- Job: the middle layer of a small servo's case. It surrounds the motor and carries its heat, about 2.1 W, to the air.
- Outline 20.2 × 40.3 mm, height 14.8 mm, both fixed by the layers above and below. Datum: centre of the outline.
- Motor: 17 mm across, upright, from 0.5 mm under the top down through the bottom, 9.3 mm from the centre towards one end.
- Potentiometer: hangs 4.2 mm into the top, 10.05 mm from the centre towards the other end; 11 mm across, with ears up to 18.2 mm from the centre.
- Four 2 mm screws pass through at ±7.8 and ±17.85 mm.
- Upper layer: locating lips 0.8 mm high, 0.85 mm inside the outline.
- Below: a circuit board 18.4 mm wide, whose upper face must rest 1.8 mm above the lower joint. The lower layer's lips, 0.85 mm inside the outline, reach 0.7 mm up and hold it there.
- Oil mist; 30,000 a year.

Heat decides the material: aluminium takes it from the motor and spreads it round the whole band. Almost everything inside runs straight through, so the piece is sawn from a 6063 extrusion, then milled and anodised.

The motor seat is 17.04 mm across, 0.02 mm clear all round. An extrusion holds such a width only to a tenth or two of a millimetre, so the die makes the seat 16.6 mm across and milling opens it to size. At the sides only 1.6 mm of metal lies between motor and air. The seat is open towards the near end wall. This joins it to the two screw corners there, so the extrusion die needs two cores instead of four. The other two screws run in the corners of the potentiometer's bay.

Milling adds a rebate at each end and leaves a 0.8 mm rim. The upper one is 0.9 mm deep for the lips. The lower one is 1.8 mm deep, and its floor is the ledge for the board. A 0.3 mm chamfer leads the motor in.

CAD program (FreeCAD, mm):

```python
"""Middle case. The origin lies on the potentiometer's axis, 5.3 mm under the lower joint; the centre of the outline is at y = -10.05, and the motor lies beyond it."""

import math
import FreeCAD as App
import Part
from FreeCAD import Vector

SIDES = (-1, 1)
CASE_W = 20.2
CASE_L = 40.3
CASE_BACK = 10.1
CASE_FRONT = CASE_BACK - CASE_L
CASE_Y = CASE_BACK - CASE_L / 2
CORNER_R = 0.8
WALL = 1.2
COVER_TOP = 5.3
BAND_TOP = 20.1
SCREW_INSET = 2.3
SCREW_X, SCREW_Y = CASE_W / 2 - SCREW_INSET, CASE_L / 2 - SCREW_INSET
CASE_SCREWS = [(i * SCREW_X, CASE_Y + j * SCREW_Y) for i in SIDES for j in SIDES]
CASE_SCREW_HOLE = 2.2
LEAD_IN = 0.3


class Gear:
    def __init__(self, module, teeth):
        self.module = module
        self.teeth = teeth

    @property
    def pitch_r(self):
        return self.module * self.teeth / 2


MOTOR_PINION, WHEEL_1 = Gear(0.3, 10), Gear(0.3, 47)
PINION_3, OUTPUT_WHEEL = Gear(0.4, 12), Gear(0.4, 42)
CENTRE_Y = -(PINION_3.pitch_r + OUTPUT_WHEEL.pitch_r)
MOTOR_Y = CENTRE_Y - (MOTOR_PINION.pitch_r + WHEEL_1.pitch_r)  # the motor's axis, 9.3 mm from the centre of the outline
END_WALL, SEAT_D, SEAT_WALL, SEAT_MOUTH = 1.6, 17.04, 1.1, 42
RIM, RIM_R, TOP_REBATE, BOTTOM_REBATE = 0.8, 1.5, 0.9, 1.8


def centred_box(width, length, z, height):
    return Part.makeBox(width, length, height, Vector(-width / 2, CASE_Y - length / 2, z))


def upright_cylinder(x, y, radius, seam=0):
    """A cylinder through the height of the band, with its seam at the given angle."""
    cylinder = Part.makeCylinder(radius, BAND_TOP - COVER_TOP, Vector(x, y, COVER_TOP))
    cylinder.rotate(Vector(x, y, 0), Vector(0, 0, 1), seam)
    return cylinder


def case_outline(z, height, inset=0.0, radius=CORNER_R):
    box = centred_box(CASE_W - 2 * inset, CASE_L - 2 * inset, z, height)
    return box.makeFillet(radius, [e for e in box.Edges if e.BoundBox.ZLength > height / 2])


def band_section(seat_d=SEAT_D):
    """The section between the rebates, with the seat at its finished width: a bay for the electronics, a C-shaped motor seat, and a screw channel in each corner."""
    height = BAND_TOP - COVER_TOP
    seat_outside = SEAT_D / 2 + SEAT_WALL
    voids = centred_box(CASE_W - 2 * WALL - 0.02, CASE_L - 2 * END_WALL, COVER_TOP, height)
    voids = voids.multiFuse([upright_cylinder(x, y, CASE_SCREW_HOLE / 2 + 0.05, 180 if x > 0 else 0)
                             for x, y in CASE_SCREWS])
    voids = voids.cut(upright_cylinder(0, MOTOR_Y, seat_outside))
    seat = upright_cylinder(0, MOTOR_Y, seat_d / 2, -90)

    mouth_depth = MOTOR_Y - CASE_FRONT - END_WALL
    mouth_x = mouth_depth * math.tan(math.radians(SEAT_MOUTH))
    apex = Vector(0, MOTOR_Y, COVER_TOP)
    mouth = Part.Face(Part.makePolygon([
        apex,
        Vector(-mouth_x + 1.2, MOTOR_Y - mouth_depth, COVER_TOP),
        Vector(mouth_x - 1.2, MOTOR_Y - mouth_depth, COVER_TOP),
        apex,
    ])).extrude(Vector(0, 0, height))
    voids = voids.multiFuse([seat, mouth]).removeSplitter()

    section = case_outline(COVER_TOP, height).cut(voids).removeSplitter()
    corners = []
    for e in section.Edges:
        c = e.CenterOfMass
        if (e.BoundBox.ZLength > height / 2 and abs(c.x) > 4
                and 2 < abs(c.y - MOTOR_Y) < mouth_depth - 0.2 and c.y > CASE_FRONT + 3.5):
            corners.append(e)
    return section.makeFillet(0.4, corners)


band = band_section()
# Rebates: above for the upper layer's lips, below for the board and the lower layer's lips
band = band.cut(case_outline(BAND_TOP - TOP_REBATE, TOP_REBATE, RIM, RIM_R))
band = band.cut(case_outline(COVER_TOP, BOTTOM_REBATE, RIM, RIM_R))
lead_in = Part.makeCone(SEAT_D / 2 - 0.1, SEAT_D / 2 + LEAD_IN, LEAD_IN + 0.1,
                        Vector(0, MOTOR_Y, BAND_TOP - TOP_REBATE - LEAD_IN - 0.1))
lead_in.rotate(Vector(0, MOTOR_Y, 0), Vector(0, 0, 1), -90)  # the seam lies in the seat's mouth
band = band.cut(lead_in)

result = band.removeSplitter()
Part.show(result)
```
